- Gives two M12 bolts their thread under the flat copper end of a transformer terminal. The fitter reaches in from one side with a single spanner and can't hold nuts below.
- Datum: the tip of the copper end, which is 12 mm thick and has flat faces 48.5 mm wide and 99.8 mm long.
- Its two 14.3 mm holes lie 16 and 60.45 mm from the tip.
- The bolts come from above through a 10 mm conductor and the copper, and reach 15 mm below it.
- The steel duct's floor lies 72 mm under the copper; live metal must stay 8 mm from it.
- The joint carries 722 A, warms and cools with the load, and stands in outdoor air behind covers.
- Four terminals in each of 300 substations a year: 1,200.

Two loose nuts would need a second spanner where no hand fits, so one plate carries both threads and is sweated to the copper beforehand.

- **Material:** brass C360 taps cleanly, takes solder and does not rust in the threads. Tin plating suits the soldered face.
- **Threads:** two M12, 44.45 mm apart. At 12 mm the plate is as thick as the bolt, so the thread engages over one full diameter and the bolt's end shows by 3 mm.
- **Length:** 75 mm leaves 9 mm of brass beyond each thread, and the plate ends 0.7 mm short of the copper's tip.
- **Width:** 30 mm leaves 9 mm beside each thread. The plate is narrower than the copper, so 9 mm on each side stays open for the solder fillet.
- **Making:** sawn from 30 × 12 mm flat bar, drilled, tapped and plated. No face needs milling.

CAD program (OpenSCAD, mm):

```openscad
// Nut plate.
// Sweated under the terminal's copper end (the spade), so that its bolts are tightened from one side with one spanner.
// The origin lies midway between the threads, 38.225 mm from the copper's tip; z = 0 is the soldered face, and z points down.
// spade_end (the copper's tip) and nema_zs (its holes) count from the transformer's wall.

$fn = 96;

spade_end = 160;
nema_zs = [spade_end - 16 - 44.45, spade_end - 16];
nut_plate = [75, 30, 12];
eps = 0.01;

// Even places along x, about x = 0.
function row(count, pitch, y = 0) =
    [for (k = [0 : count - 1]) [pitch * (k - (count - 1) / 2), y]];

// A flat piece on z = 0, with holes of diameter d at the points.
module plate(size, d, points) {
    difference() {
        translate([-size[0] / 2, -size[1] / 2, 0])
            cube(size);
        for (p = points)
            translate([p[0], p[1], -eps])
                cylinder(d = d, h = size[2] + 2 * eps);
    }
}

plate(nut_plate, 12, row(2, nema_zs[1] - nema_zs[0]));  // M12
```
